When the fingers of a prosthetic hand close, this part pushes the thumb toward them.
- It joins two parallel pins, 24.1 mm apart. Each has a running surface of 3.95 mm diameter and 2 mm length, with a 5.5 mm head.
- The pins stand on two steel plates that face each other across a 2.1 mm gap; the part moves in that gap.
- Push along its length: 1,100 N, when the drive stalls with only the thumb blocked.
- Pull: also 1,100 N, when the thumb is held near its closed end while the hand opens.
- It turns on both pins at each grip, up to 800 times a day.
- Sweat and damp may reach it.
- 200 a year.

Two pins and a narrow gap ask for a flat bar with two eyes. At 1.5 mm thick it leaves 0.3 mm on each side in the gap, and 0.5 mm along the pins' running length.

Stainless 304 sheet needs no coating. In pull, the section beside an eye is (7.2 - 4) x 1.5 = 4.8 mm2, so 1,100 N gives 230 MPa. That is about the yield of soft 304 sheet, though less than half its strength, so the eyes are to be tested for stretch. In push, the pin bears on 3.95 x 1.5 mm with 185 MPa. A bar this thin might buckle, but with hinged ends Euler's formula puts that at about 6.6 kN. The steel yields first: the full section of 7.2 x 1.5 = 10.8 mm2 at 210 MPa carries about 2.3 kN, twice the push.

The bar is 7.2 mm wide with fully rounded ends, which keeps 1.6 mm of steel all round each eye and lets it turn close to its neighbours. The laser cuts the outline. The eyes are drilled and reamed to 4 mm in one jig, since their fit and distance set how thumb and fingers meet.

The part in FreeCAD (millimetres):

```python
"""Thumb link."""

import math
import FreeCAD as App
import Part
from FreeCAD import Vector

KNUCKLE, THUMB_PIVOT = (62, -10), (50, 27)  # X, Z in the hand
CRANK = (9.5, 80)
LEVER = (17.5, 245)
LINK_W = 7.2
THUMB_LINK_T = 1.5
LINK_EYE = 4


def polar(radius, angle, centre=(0, 0)):
    return centre[0] + radius * math.cos(math.radians(angle)), centre[1] + radius * math.sin(math.radians(angle))


CRANK_AT, LEVER_AT = polar(*CRANK, KNUCKLE), polar(*LEVER, THUMB_PIVOT)
LINK_LENGTH = math.dist(CRANK_AT, LEVER_AT)


def thumb_link_sketch():
    r = LINK_W / 2
    a, b = Vector(0, -r, 0), Vector(LINK_LENGTH, -r, 0)
    c, d = Vector(LINK_LENGTH, r, 0), Vector(0, r, 0)
    outline = [
        Part.LineSegment(a, b),
        Part.Arc(b, Vector(LINK_LENGTH + r, 0, 0), c),
        Part.LineSegment(c, d),
        Part.Arc(d, Vector(-r, 0, 0), a),
    ]
    return Part.Face(Part.Wire([edge.toShape() for edge in outline]))


link = thumb_link_sketch().extrude(Vector(0, 0, THUMB_LINK_T))
for x in (0, LINK_LENGTH):
    link = link.cut(Part.makeCylinder(LINK_EYE / 2, THUMB_LINK_T + 2, Vector(x, 0, -1)))

result = link
Part.show(result)
```
